Two of these cheeks make the grip of a heavy steel wrench, one on each face of a flat steel core, so 8,000 are needed a year. They should feel warm in frost and put up with sweat, oil and rain.

Measure from the core's mid-plane and the seat's upper shoulder. The seat's floor lies at 5 mm; it is 117 mm long, with 1 mm corner radii, between shoulders 13 mm high at the top and 9.8 mm at the lower end. At the floor the core is 28 mm wide at the top, 32.7 mm at 69 mm down and 19.4 mm at the lower end.

Two 4 mm rivets pass through at 21 and 73 mm. Their heads are 7 mm across and 2.4 mm high, on washers 12 mm across and 1 mm thick whose undersides lie at 9.5 mm. Nothing may stand out into the palm.

The hand pulls sideways with 400 N; a strength test pulls on the core's edge only.

Walnut, with its grain along the grip and an oiled surface, is warm to hold and easy to rout. The back stays flat, so the blank can be held by it while the outside is cut.

The outside follows oval sections that match the core's edges and swell to 14 mm from the mid-plane, which makes the cheek 9 mm thick at its fullest. It is 116.7 mm long, with 0.15 mm of play at each shoulder, and the back edges of its ends are bevelled 1 mm to clear the corner radii.

Counterbores of 12.2 mm sink the washers and leave 4.5 mm of wood under them; the rivet heads end just below the surface. The rivet holes are 4.3 mm, so that they line up through three pieces. If the rivets alone took the whole 400 N, each hole would bear 100 N on 4 x 4.5 mm, or 5.6 MPa.

The part in CadQuery (millimetres):

```python
"""Scale.

z = 0 is the core's mid-plane. y = 0 lies 17 mm above the seat's upper shoulder, and the lower end is toward -y.
"""

import cadquery as cq

WINDOW_W = 25.4
SLIDE_PLAY = 0.3
BAR_W = WINDOW_W - SLIDE_PLAY
HEAD_T = 24
ROOT_R = 1
COLLAR_L = 17
GRIP_END = -134
GRIP = [(-COLLAR_L, 15.2, 12.8), (-40, 15.8, 13.2), (-63, 16.9, 13.7), (-86, 17.5, 14),
        (-110, 15.6, 12.8), (GRIP_END, 11.3, 9.8)]
TANG_T, WOOD_FIT = 10, 0.15  # the core's thickness between the scales, and their play at each end
RIVET_YS = (-38, -90)
RIVET_GRIP = 21
SCALE_HOLE = 4.3
WASHER_T = 1
COUNTERBORE = 12.2
WASHER_Z = RIVET_GRIP / 2 - WASHER_T


def across(y):
    """The plane square to the grip at y, facing its lower end."""
    return cq.Workplane("XZ", origin=(0, y, 0))


def grip():
    sections = [across(y).ellipse(half_w, half_t).val() for y, half_w, half_t in GRIP]
    return cq.Workplane(obj=cq.Solid.makeLoft(sections))


# Flat back and square ends; their edges clear the radii of the seat
side = (
    cq.Workplane("XY", origin=(0, GRIP_END + WOOD_FIT, TANG_T / 2))
    .box(2 * BAR_W, -COLLAR_L - GRIP_END - 2 * WOOD_FIT, HEAD_T, centered=(True, False, False))
    .edges("|X")
    .chamfer(ROOT_R)
)

cheek = (
    grip()
    .intersect(side)
    .copyWorkplane(cq.Workplane("XY", origin=(0, 0, HEAD_T)))
    .pushPoints([(0, y) for y in RIVET_YS])
    .cboreHole(SCALE_HOLE, COUNTERBORE, HEAD_T - WASHER_Z)
)

result = cheek
```
